Inside a dry, sealed box, two pump motors of about 190 g each must hang from the lid and keep their shafts in place against up to 50 mN m of torque. From the lid's centre, the motors stand at (25, −24) and (−25, 24), each with a 13 mm boss and two M3 threads 25 mm apart along x; the lid offers screw bosses for 2.9 mm screws at ±(22, 28) and ±(46, −5), and a 9 mm resin cup comes through at (−4, −30). The lid's inner lip leaves 119 × 89 mm, and 40,000 are needed a year.

The motors run warm and vibrate, and plastic would creep under their screw heads. A flat steel plate holds the clamping force. The box is dry, so galvanised sheet is enough and stainless would only add cost.

It is 2 mm thick and 112 × 82 mm, which leaves at least 3 mm to the lip all round. Holes of 13.2 mm pass the motor bosses with 0.1 mm a side. The eight screw holes are 3.4 mm, so the motor bosses can settle in their seats in the lid before the screws into the lid are tightened. A 10 mm hole clears the resin cup.

All holes are pierced in the stroke that blanks the outline, so the distance between the two motors repeats from plate to plate. There are no bends: the plate lies flat on the lid's bosses.

The model, in CadQuery:

```python
"""Motor plate."""

import cadquery as cq

SIDES = (1, -1)
PUMP = (25, -24)
MOTOR_BOSS_D = 13
MOTOR_SCREW_X = 12.5
PLATE_SIZE, PLATE_T, PLATE_SCREWS = (112, 82, 8), 2, [(22, 28), (-22, -28), (46, -5), (-46, 5)]
LEAD_AT = (-4, -30)
LEAD_CUP_D = 6
PUMPS = [(s * PUMP[0], s * PUMP[1]) for s in SIDES]
MOTOR_SCREWS = [(x + s * MOTOR_SCREW_X, y) for x, y in PUMPS for s in SIDES]

length, width, corner_r = PLATE_SIZE

plate = (
    cq.Workplane("XY")
    .box(length, width, PLATE_T, centered=(True, True, False))
    .edges("|Z")
    .fillet(corner_r)
    .faces(">Z")
    .workplane(origin=(0, 0, 0))
    .tag("top")
    .pushPoints(PUMPS)
    .hole(MOTOR_BOSS_D + 0.2)
    .workplaneFromTagged("top")
    .pushPoints(MOTOR_SCREWS + PLATE_SCREWS)
    .hole(3.4)
    .workplaneFromTagged("top")
    .pushPoints([LEAD_AT])
    .hole(LEAD_CUP_D + 4)
)

result = plate
```
